This arm carries one motor of a 77 g folding toy quadcopter. Datum: propeller axis at the hub's top, x outward, z up.

- Hinge: vertical, at x −47. Body bosses face each other at z −16.95 and −12.9, with conical sockets 4.4 mm wide, 1.3 deep, 11.5° a side.
- Folds 100° toward −y. A grooved body spring, 4.9 mm from the hinge toward 167°, top at z −12.2, clicks at both ends. Walls stop the flanks 4.1 mm off centre.
- Motor: 8.5 × 20 mm, from below, top at z −6.2. Two 0.6 mm leads, held at x −26 in a 1.8 mm sleeve 5 mm long, leave down the hinge axis.
- Cover at z −15.6: 1.4 mm tapping screws at (7.1, 0), (−5.2, ±4.9).
- Guard collar: bore 10.35, z −9.35 to −6.15, slid on toward 152°; its hook grips on the −y side. A notch in its underside, up to z −8.05, passes a rib at +x only when the guard is upright.
- The rear arm folds first. Its propeller's hub, 16 × 6.2 mm, then lies under this arm, the middle of its top at (−34.6, −1.5, −17.7), tilted 15°.

A 1 m fall may land here. 200,000 a year.

Leads must lie in from below and turn down at the hinge, so the arm is a channel open underneath, 8.2 mm wide to meet the stop walls and 6.6 mm deep, with 1 mm walls. I mould it in ABS, which is stiff and takes tapping screws.

The bosses leave 4.05 mm, so the root is solid and 3.85 mm thick. Less a 1.7 mm lead groove, taken as cut right through, its section modulus is 16 mm³; at 40 MPa and a 40 mm lever it yields at 16 N. A hard fall on the pod can still break it.

Cones 4.4 mm across and 1.2 mm long fill the sockets. Two lobes, 100° apart, meet the one spring at each end of travel. The bore grips the motor at 8.46 mm, under a lip that stops it; three ribs below steady it, and open to about 8.6 mm, then by a lead-in to 9.1 mm at the mouth. The guard sits on a 10.3 mm drum with a rim above and a raised shoulder for the hook. That neck is an undercut, so the mould needs two slides.

The model, in build123d:

```python
"""Front right arm. It is built as the left one, with y the other way, and mirrored at the end."""

import functools
import math
from build123d import *

WALL = 1
DRAFT = 0.8
PLAY = 0.1
SIDES = (1, -1)
CUT = Mode.SUBTRACT
SCREW_D = 1.4
PILOT_D = 1.1
PILOT_DEPTH = 3.7
BOSS_D = 3.2
FRONT, REAR = "front", "rear"
YAW = {FRONT: -28, REAR: 16.5}
REACH = {FRONT: 47, REAR: 44}
RISE = {FRONT: 0, REAR: 10.5}
SOLE = {FRONT: -15.6, REAR: -22.4}  # the beam's underside at its hinge, from the hub's top
FOLD = {FRONT: 100, REAR: 94}
ARM_HALF, ARM_TOP_HALF, ARM_EAVE, ARM_H, ARM_LEAN = 4.1, 2.6, 3.4, 6.6, 0.08
ROOT_H = {FRONT: 2.6, REAR: 3.8}
RAMP = {FRONT: (10.5, 0.45, 4), REAR: (9.6, 0.35, 2.2)}  # foot from the hinge, skew, run
KEEL, KEEL_SPAN = {FRONT: 1.25, REAR: 0}, (7, 17.5)  # a front root deepens toward its hinge, as far as the folded rear hub under it allows
BLEND, BLEND_RUN = 1, 2.1  # eases a front ramp into the root: height, and length before the foot
ROOT_PLATE, LEAD_WAY = 1.15, 1.6
ROOT_RIB_OUT, ROOT_RIB_TO, ROOT_SOLID_TO = 2.1, (13, 17.5), {FRONT: 10, REAR: 6}  # two ribs carry the beam's bending into the solid root
PLUG_WAY = (0.6, 5.3)  # the slot through a rear root passes the motor's plug
TRUNNION_D = 4.4
TRUNNION_L = 1.2
TRUNNION_CONE = 11.5
DETENT_AT = {FRONT: 193, REAR: 196.5}  # round the root from the open arm
LOBE_R, LOBE_TIP, LOBE_FLANK, LOBE_SPAN = 5.4, 0.5, 50, {FRONT: (2.4, 3.4), REAR: (0, ROOT_PLATE)}
DETENT_BITE = 0.5
VENTS, VENT_FROM, VENT_PITCH, VENT_W, VENT_IN, VENT_DEPTH = 3, 12.7, 3.4, 1.7, 2.1, 2.6
WINDOW_AT, WINDOW_L, WINDOW_DEPTH = 9, 2.8, 2.1
GRIP_RIB_AT, GRIP_RIB_T, GRIP_NOTCH, GRIP_NOTCH_H = 21, 1.3, 1.5, 2.3  # a cross rib whose notch grips the sleeve on the motor's leads
POD_D, POD_SOLE, POD_EAVE, DRUM_D, POD_TOP = 11.4, -15.6, -9.4, 10.3, -5.2
FLANGE_D, FLANGE_UNDER = 11.3, -6.1  # the drum's rim keeps the guard's collar down, under the propeller
POD_BOSSES, POD_BOSS_TOP = [(7.1, 0), (-5.2, 4.9), (-5.2, -4.9)], -11
MOTOR_D = 8.5
MOTOR_FACE, MOTOR_LIP_D, MOTOR_PRESS, SEAT_RIBS = -6.2, 4.5, 0.04, (0, 110, -110)
KEY_RIB = (6.25, 1.4, -8.2)  # reach, width and top of a rib that only the notch of an upright guard passes
JAW_SIDE = {FRONT: 1, REAR: -1}
CATCH_AT = -2.2
CATCH_SLOPE = 50
PEDESTAL_D = 6.5


def tan(degrees):
    return math.tan(math.radians(degrees))


def rect(x0, x1, y0, y1):
    return [(x0, y0), (x1, y0), (x1, y1), (x0, y1)]


def outline(points, rounds=None):
    """A polygon, with the corners that rounds names (index: radius) rounded."""
    with BuildSketch() as sketch:
        Polygon(*points, align=None)
        for corner, radius in (rounds or {}).items():
            fillet(sketch.vertices().sort_by_distance((*points[corner], 0))[0], radius)
    return sketch.face()


def prism(shape, z0, z1, draft=0, mode=Mode.ADD, on=Plane.XY):
    """A face or polygon drawn at height z0 and run to z1; it narrows on its way by the draft."""
    face = shape if isinstance(shape, Face) else outline(shape)
    if (face.normal_at().Z > 0) != (z1 > z0):
        face = -face
    extrude(on.offset(z0) * face, abs(z1 - z0), taper=draft, mode=mode)


def peg(at, d, z0, z1, draft=DRAFT, mode=Mode.ADD, on=Plane.XY):
    """A round post of diameter d at z0, which narrows toward z1; or such a hole."""
    far = d - 2 * abs(z1 - z0) * tan(draft)
    low, high = (d, far) if z1 > z0 else (far, d)
    with Locations(on * Pos(*tuple(at)[:2], (z0 + z1) / 2)):
        if draft:
            Cone(low / 2, high / 2, abs(z1 - z0), mode=mode)
        else:
            Cylinder(d / 2, abs(z1 - z0), mode=mode)


def pilot(at, z0, z1):
    """The hole for a tapping screw, with its lead-in."""
    peg(at, PILOT_D + 0.03, z0, z1, 0.55, CUT)
    peg(at, SCREW_D + 0.1, z0, z0 + math.copysign(0.3, z1 - z0), 35, CUT)


def solid(shape, z0, z1, draft=0, under=None, over=None, on=Plane.XY):
    """A prism as a body of its own, kept under or over a plane."""
    with BuildPart() as body:
        prism(shape, z0, z1, draft, on=on)
        if under:
            split(bisect_by=under, keep=Keep.BOTTOM)
        if over:
            split(bisect_by=over, keep=Keep.TOP)
    return body.part


def rounded(w, h, r, at=(0, 0)):
    with BuildSketch() as sketch:
        with Locations(at):
            RectangleRounded(w, h, r)
    return sketch.face()


def root_place(end):
    """In the arm: origin on the beam's underside at the hinge, above any keel, z along the hinge."""
    return Location((-REACH[end], 0, SOLE[end]), (0, -RISE[end], 0))


def along_root(end):
    """The arm's middle plane: along it from the hinge, and up."""
    root = Plane(root_place(end))
    return Plane(root.origin, root.x_dir, -root.y_dir)


def arm_beam(end, inset=0):
    """The chamfered beam, stepped down at its root; with inset, the channel under it."""
    foot, skew, run = RAMP[end]
    low, top = (height - ROOT_PLATE * inset / WALL for height in (ROOT_H[end], ARM_H))
    half = [(ARM_HALF - inset, -3 if inset else 0), (ARM_HALF - ARM_LEAN - inset, ARM_EAVE - inset / 4), (ARM_TOP_HALF - 0.65 * inset, top)]
    root, start = Plane(root_place(end)), foot + 0.5 * inset
    blend = [(start - BLEND_RUN, low), (start + run * BLEND / (top - low), low + BLEND)] if end == FRONT else [(start, low)]
    step = [(-10, low), *blend, (start + 2 * run, 2 * top - low), (-10, 2 * top - low)]
    with BuildPart() as beam:
        prism([(-t, n) for t, n in half] + half[::-1], inset, REACH[end] / math.cos(math.radians(RISE[end])) - 2.8, on=Plane(root.origin, root.y_dir, root.x_dir))
        extrude(Plane(root.from_local_coords((8 * skew, 8, 0)), root.x_dir, -root.y_dir) * outline(step), 20, root.x_dir * -skew - root.y_dir, mode=CUT)
        if KEEL[end] and not inset:
            prism([(0, 0), (0, -KEEL[end]), (KEEL_SPAN[0], -KEEL[end]), (KEEL_SPAN[1], 0)], -ARM_HALF, ARM_HALF, on=along_root(end))
        if RISE[end] and not inset:
            prism([(0, 0), (ARM_H * tan(TRUNNION_CONE), ARM_H), (0, ARM_H)], -ARM_HALF, ARM_HALF, mode=CUT, on=along_root(end))
    return beam.part


def pod_room():
    """The hollow of a pod, and the seat for the motor's can: three ribs, and the drum above them."""
    mouth, seat = POD_SOLE + 0.3, POD_EAVE + 0.5
    with BuildPart() as room:
        peg((0, 0), POD_D - 2 * WALL, POD_SOLE, POD_EAVE - 1)
        peg((0, 0), MOTOR_D + 0.5, POD_EAVE - 1, seat, 10.5)
        for angle in SEAT_RIBS:
            prism(rect(0, POD_D, -0.6, 0.6), seat, mouth, DRAFT, CUT, Plane.XY.rotated((0, 0, angle)))
        peg((0, 0), MOTOR_D - MOTOR_PRESS, seat, MOTOR_FACE, 0)
        peg((0, 0), MOTOR_D - MOTOR_PRESS, seat, POD_SOLE, -0.55)
        peg((0, 0), MOTOR_D + 0.6, mouth, mouth + 1, 20)
    return room.part


def arm_openings(end):
    """Three vents along each chamfer, and the window across the top behind the pod."""
    floor = Plane(root_place(end)).offset(ARM_H - VENT_DEPTH)
    with BuildPart() as cut:
        for k in range(VENTS):
            for side in SIDES:
                add(solid(rounded(VENT_W, 4, 0.6, (-VENT_FROM - k * VENT_PITCH, side * (VENT_IN + 2))), POD_SOLE - 3, POD_TOP, over=floor))
        add(solid(rect(-WINDOW_AT - WINDOW_L / 2, -WINDOW_AT + WINDOW_L / 2, -POD_D / 2, POD_D / 2), POD_SOLE, POD_TOP, over=floor.offset(VENT_DEPTH - WINDOW_DEPTH)))
    return cut.part


def root_ribs(end):
    """They fill the channel at the root and run out as two ribs, with the groove for the leads between them."""
    root, (full, tip), low = Plane(root_place(end)), ROOT_RIB_TO, -KEEL[end]
    keel = low * (KEEL_SPAN[1] - full) / (KEEL_SPAN[1] - KEEL_SPAN[0])
    with BuildPart() as ribs:
        prism(rect(0, tip, -ROOT_RIB_OUT, ROOT_RIB_OUT), ARM_H, low, 0.6, on=root)
        prism([(0, low), (ROOT_SOLID_TO[end], low), (ROOT_SOLID_TO[end] + 2, ARM_H), (0, ARM_H)], -ARM_HALF, ARM_HALF, on=along_root(end))
        prism([(KEEL_SPAN[0], low), (full, keel), (tip, ARM_H), (tip + 1, ARM_H), (tip + 1, low - 1), (KEEL_SPAN[0], low - 1)], -ARM_HALF, ARM_HALF, mode=CUT, on=along_root(end))
        add(arm_beam(end, WALL / 2), mode=Mode.INTERSECT)
    return ribs.part


def lead_groove(end):
    """Open below, from the channel to the hinge's axis."""
    start = Plane(root_place(end)).from_local_coords((PLUG_WAY[0] if end == REAR else -LEAD_WAY / 2, 0, -KEEL[end] - TRUNNION_L))
    length = ROOT_RIB_TO[1] + 1
    with BuildPart() as groove:
        prism(rounded(length, LEAD_WAY + 0.1, 0.75, (start.X + length / 2, 0)), start.Z - 0.5, start.Z + 2 * ARM_H, 0.55)
        if end == REAR:
            add(arm_beam(end, WALL), mode=Mode.INTERSECT)
        else:
            add(arm_beam(end, WALL) + solid(rect(-3, 2, -2, 2), -5, ROOT_H[end] - ROOT_PLATE, on=Plane(root_place(end))), mode=Mode.INTERSECT)
    return groove.part


def lead_well():
    """In a rear root the leads turn up, and leave through the upper trunnion."""
    root = Plane(root_place(REAR))
    x0, x1 = (root.from_local_coords((s, 0, ROOT_H[REAR])).X for s in (-LEAD_WAY / 2, PLUG_WAY[1]))
    return solid(rounded(x1 - x0, LEAD_WAY + 0.1, 0.75, ((x0 + x1) / 2, 0)), root.origin.Z + 6, root.origin.Z - 1, 0.55, over=root.offset(0.8))


def lobe(end, angle):
    """A tooth on the root's rim. A front one rises above the root, to lengthen the blade that it bears on."""
    on = Plane(root_place(end) * Rot(0, 0, angle))

    def tooth(start, tip):
        near, far = (LOBE_TIP / 2 + (LOBE_R - r) / tan(LOBE_FLANK) for r in (start, tip))
        return [(start, -near), (tip, -far), (tip, far), (start, near)]

    prism(tooth(PEDESTAL_D / 2 + 0.3, LOBE_R), *LOBE_SPAN[end], on=on)
    if end == FRONT:
        prism(tooth(PEDESTAL_D / 2 + 0.3, LOBE_R - DETENT_BITE - PLAY), ROOT_H[end] - ROOT_PLATE, LOBE_SPAN[end][0], on=on)


def catch(end):
    """The squared shoulder on a drum, behind which a guard's jaw hooks."""
    r, way = DRUM_D / 2, JAW_SIDE[end]
    shoulder = [(0, r - 1.4), (0, r), (CATCH_AT, r), (CATCH_AT - 1.4 / tan(CATCH_SLOPE), r - 1.4)]
    prism(shoulder, POD_EAVE, FLANGE_UNDER, on=Plane.XY.rotated((0, 0, -way * YAW[end])))


@functools.cache
def arm(end):
    root, height = Plane(root_place(end)), ROOT_H[end]
    with BuildPart() as part:
        add(arm_beam(end))
        peg((0, 0), POD_D, POD_SOLE, POD_EAVE)
        peg((0, 0), DRUM_D, POD_EAVE, FLANGE_UNDER, 0)
        peg((0, 0), FLANGE_D, FLANGE_UNDER, POD_TOP, 0)
        fillet(part.edges().group_by(Axis.Z)[-1], 0.5)
        catch(end)
        prism(rect(DRUM_D / 2 - 0.5, KEY_RIB[0], -KEY_RIB[1] / 2, KEY_RIB[1] / 2), POD_BOSS_TOP - 1, KEY_RIB[2], DRAFT)
        for at in POD_BOSSES:
            peg(at, BOSS_D, POD_SOLE, POD_BOSS_TOP - 0.4)
            peg(at, BOSS_D - 0.12, POD_BOSS_TOP - 0.4, POD_BOSS_TOP, 45)
        prism(rect(POD_D / 2 - 0.5, POD_BOSSES[0][0], -0.8, 0.8), POD_SOLE, POD_BOSS_TOP - 0.6, DRAFT)
        add(arm_beam(end, WALL), mode=CUT)
        add(pod_room(), mode=CUT)
        peg((0, 0), MOTOR_LIP_D, MOTOR_FACE, POD_TOP, 0, CUT)
        prism(rect(-8, 8, -8, 8), POD_SOLE, POD_SOLE - 3, mode=CUT)
        for at in POD_BOSSES:
            peg(at, BOSS_D - 0.1, POD_SOLE, POD_BOSS_TOP - 1.5)
            pilot(at, POD_SOLE, POD_SOLE + PILOT_DEPTH)
        add(arm_openings(end), mode=CUT)
        rib = root.from_local_coords((GRIP_RIB_AT, 0, 0))
        add(solid(rect(rib.X - GRIP_RIB_T / 2, rib.X + GRIP_RIB_T / 2, -ARM_HALF, ARM_HALF), rib.Z + ARM_H, rib.Z + 0.2, 0.6) & arm_beam(end, WALL / 2))
        prism(rect(GRIP_RIB_AT - 2, GRIP_RIB_AT + 2, -GRIP_NOTCH / 2, GRIP_NOTCH / 2), -1, GRIP_NOTCH_H, mode=CUT, on=root)
        # the root: a hub with two trunnions and two lobes
        add(root_ribs(end))
        wide, narrow = (height, -KEEL[end]) if end == FRONT else (0, height)
        peg((0, 0), 2 * ARM_HALF, wide, narrow, TRUNNION_CONE, on=root)
        peg((0, 0), TRUNNION_D, -KEEL[end], -KEEL[end] - TRUNNION_L, TRUNNION_CONE, on=root)
        peg((0, 0), TRUNNION_D, height, height + TRUNNION_L, TRUNNION_CONE, on=root)
        for angle in (DETENT_AT[end], DETENT_AT[end] - FOLD[end]):
            lobe(end, angle)
        add(lead_groove(end), mode=CUT)
        if end == REAR:
            add(lead_well(), mode=CUT)
    return part.part


shape = arm(FRONT)
about = Plane.XZ

with BuildPart() as part:
    mirror(shape, about)

result = part.part
```
